Below a conveyor's belt an 11 kg gear motor lies across the machine, and this part carries it between two upright hangers, each 250 mm wide, with their inner faces 760 mm apart. Measured from the near hanger's face, two 150 x 30 x 10 mm pads for the motor's feet stand on it at 15 and 125 mm, with M8 threads 55 mm either side of the hangers' centre line, and the motor's terminal box lies from 170 to 260 mm; its lid comes off sideways, 121 mm from the centre line, and starts 45 mm above the floor under the pads. The chain pulls the motor's shaft up with 295 N, hose water at 80 °C falls in from above and must not stand, and 30 are built a year.

A folded channel in 3 mm stainless 304 needs only laser and brake, and its ends butt against the hangers, whose 250 mm width it matches. The turned-up rims give it its stiffness: with them the section has about 33,000 mm⁴, while the flat floor alone has 560.

Beside the motor the rims are only 28 mm high, so they pass 20 mm below the terminal box's lid. A tall wall there would stand 1 mm from the lid and block its screws. From 545 mm on, the walls slope up to 90 mm.

Two 20 mm holes in the floor, 380 and 680 mm from the near hanger, drain it. Under each of the pads' four threads there is an 11 mm hole, since a thread closed below would hold water.

The part in FreeCAD (millimetres):

```python
"""Motor trough. A channel across the machine, cut down to a rim beside the gear motor.
The origin is on the floor's underside, midway between the hangers; the near hanger's face is at y = -380."""

import math
import FreeCAD as App
import Part
from FreeCAD import Vector

PLATE = 5
MEDIUM_SHEET = 3
MEDIUM_BEND = 4  # inside radius of folds in the medium sheet
THREAD = {4: (7, 2.8, 3.2, 4.5, 0.7), 5: (8, 3.5, 4.7, 5.5, 0.8), 6: (10, 4, 5.2, 6.6, 1), 8: (13, 5.3, 6.8, 9, 1.25), 10: (16, 6.4, 8.4, 11, 1.5), 14: (21, 8.8, 12.8, 15, 2)}
CLEAR = {d: row[3] for d, row in THREAD.items()}
SIDE_Y = 385
INNER_Y = SIDE_Y - PLATE
MOTOR_FEET = 110
MOTOR_FIRST_FOOT = 25
MOTOR_Y = 390
MOTOR_FOOT_Y = [-MOTOR_Y + MOTOR_FIRST_FOOT + k * MOTOR_FEET for k in range(2)]
TROUGH_W = 250
TROUGH_RIM = 28
TROUGH_WALL = 90
TROUGH_STEP = (165, 205)
TROUGH_DRAINS, DRAIN_D = (0, 300), 20


def channel(width, height, t, bend):
    """Section of a folded U that stands on z = 0, by its outside sizes."""
    w = width / 2
    r = bend + t
    c = w - r  # the inside and outside of a fold share their centre, at (c, r)

    def line(x1, z1, x2, z2):
        return Part.LineSegment(Vector(x1, 0, z1), Vector(x2, 0, z2)).toShape()

    def fold(side, radius):
        k = radius * math.sqrt(0.5)
        return Part.Arc(
            Vector(side * (c + radius), 0, r),
            Vector(side * (c + k), 0, r - k),
            Vector(side * c, 0, r - radius),
        ).toShape()

    edges = [
        line(-w, height, -w, r),
        fold(-1, r),
        line(-c, 0, c, 0),
        fold(1, r),
        line(w, r, w, height),
        line(w, height, w - t, height),
        line(w - t, height, w - t, r),
        fold(1, bend),
        line(c, t, -c, t),
        fold(-1, bend),
        line(-w + t, r, -w + t, height),
        line(-w + t, height, -w, height),
    ]
    return Part.Face(Part.Wire(edges))


section = channel(TROUGH_W, TROUGH_WALL, MEDIUM_SHEET, MEDIUM_BEND)
part = section.translated(Vector(0, -INNER_Y, 0)).extrude(Vector(0, 2 * INNER_Y, 0))

outline = [(-INNER_Y, TROUGH_RIM), (TROUGH_STEP[0], TROUGH_RIM), (TROUGH_STEP[1], TROUGH_WALL), (-INNER_Y, TROUGH_WALL)]
points = [Vector(-TROUGH_W, y, z) for y, z in outline]
step = Part.Face(Part.makePolygon(points + points[:1])).extrude(Vector(2 * TROUGH_W, 0, 0))
part = part.cut(step)

holes = [Part.makeCylinder(DRAIN_D / 2, MEDIUM_SHEET + 2, Vector(0, y, -1)) for y in TROUGH_DRAINS]
for y in MOTOR_FOOT_Y:  # the pads' threads drain too
    for x in (-MOTOR_FEET / 2, MOTOR_FEET / 2):
        holes.append(Part.makeCylinder(CLEAR[10] / 2, MEDIUM_SHEET + 2, Vector(x, y, -1)))
part = part.cut(holes)

result = part.removeSplitter()
Part.show(result)
```
